Below the air cylinder of an artificial knee, a closed end is needed that also houses the return spring, 17.6 mm across, and guides the piston's 20 mm skirt in a 22 x 10 bush. Taking heights from the knee's lower face, the housing has a shoulder at 29.5, an M28 x 1 thread above it and a 26 mm bore from 39.7 up; the skirt comes down to 4.9 and the piston's crown to 43.4, while below the shoulder the shin tube, 30 outside and at least 24 inside, pushes up at 28 with up to 2,240 N. Air reaches 10 bar, a spring adjuster with a 9.5 mm spigot goes through the bottom, and 800 a year are wanted, removable for service.

The only room for the spring is inside the shin tube, so the cup hangs down into it: 23 outside for a 24 mm bore, 20.6 inside for the skirt, with 1.2 mm of wall. The floor lies at 4.2, 0.7 below the skirt's lowest place.

A flange 1.5 thick fills the gap between shoulder and tube. It passes the tube's load straight to the housing: 2,240 N on 72 mm² is 31 MPa, and the thread is spared. The thread carries only air and spring, about 600 N, on some three turns.

Such loads suit 6061-T6, turned. Thread, nose and bore are cut in one chucking, so the skirt's bush runs true to the cylinder. An O-ring on the nose seals in the plain bore above the thread. The 19 mm hexagon is milled on the solid floor, where a spanner cannot squeeze the thin wall.

CAD program (CadQuery, mm):

```python
"""Spring cup."""

import math
import cadquery as cq

LEAD = 0.4
SOCKET_TOP = 29.5
BORE = 26
CUP_THREAD, CUP_THREAD_END = 28, 34.3  # M28 x 1, and where the cup's last full turn lies
SKIRT_BUSH_D, SKIRT_BUSH_L = 22, 10
PLUG_FIT = BORE - 0.08
STATIC_GROOVE_D, GROOVE_W = 23.6, 2  # for cords of 1.5
CUP_TOP, CUP_RING_Z, CUP_FLANGE_D, CUP_FLANGE_LOW = 42.7, 40.5, 29.6, 28
CUP_RELIEF_D, CUP_RELIEF_W = 26.5, 1.6
CUP_OD, CUP_ID, CUP_FLOOR, CUP_LOW, CUP_HEX, CUP_HEX_TOP = 23, 20.6, 4.2, 0.2, 19, 3
SLEEVE_SPIGOT_D = 9.5


def spun(*places):
    """The solid that an (r, z) outline sweeps about z."""
    return cq.Workplane("XZ").polyline(places).close().revolve(360, (0, 0, 0), (0, 1, 0))


def groove(d, root, middle, width):
    """The places of a groove in an outline that rises along the diameter d."""
    return [(d / 2, middle - width / 2), (root / 2, middle - width / 2), (root / 2, middle + width / 2), (d / 2, middle + width / 2)]


def cup_outline():
    """The turned shape: barrel, flange, thread and the nose that carries the seal and the skirt's bush."""
    nose, thread, relief, relief_top = PLUG_FIT, CUP_THREAD / 2, CUP_RELIEF_D / 2, SOCKET_TOP + CUP_RELIEF_W
    bush, seat, hole = SKIRT_BUSH_D / 2, CUP_TOP - SKIRT_BUSH_L, SLEEVE_SPIGOT_D / 2
    return [(hole, CUP_LOW), (CUP_HEX / 2, CUP_LOW), (CUP_OD / 2, CUP_LOW + 1), (CUP_OD / 2, CUP_FLANGE_LOW), (CUP_FLANGE_D / 2, CUP_FLANGE_LOW), (CUP_FLANGE_D / 2, SOCKET_TOP),
            (relief, SOCKET_TOP), (relief, relief_top), (thread, relief_top), (thread, CUP_THREAD_END), (nose / 2, CUP_THREAD_END + 1),
            *groove(nose, STATIC_GROOVE_D, CUP_RING_Z, GROOVE_W), (nose / 2, CUP_TOP - LEAD), (nose / 2 - LEAD, CUP_TOP),
            (bush + LEAD, CUP_TOP), (bush, CUP_TOP - LEAD), (bush, seat), (CUP_ID / 2, seat), (CUP_ID / 2, CUP_FLOOR), (hole, CUP_FLOOR)]


around_hex = (
    cq.Workplane("XY")
    .circle(CUP_OD)
    .polygon(6, CUP_HEX / math.cos(math.radians(30)))
    .extrude(CUP_HEX_TOP)
)
cup = spun(*cup_outline()).cut(around_hex)

result = cup
```
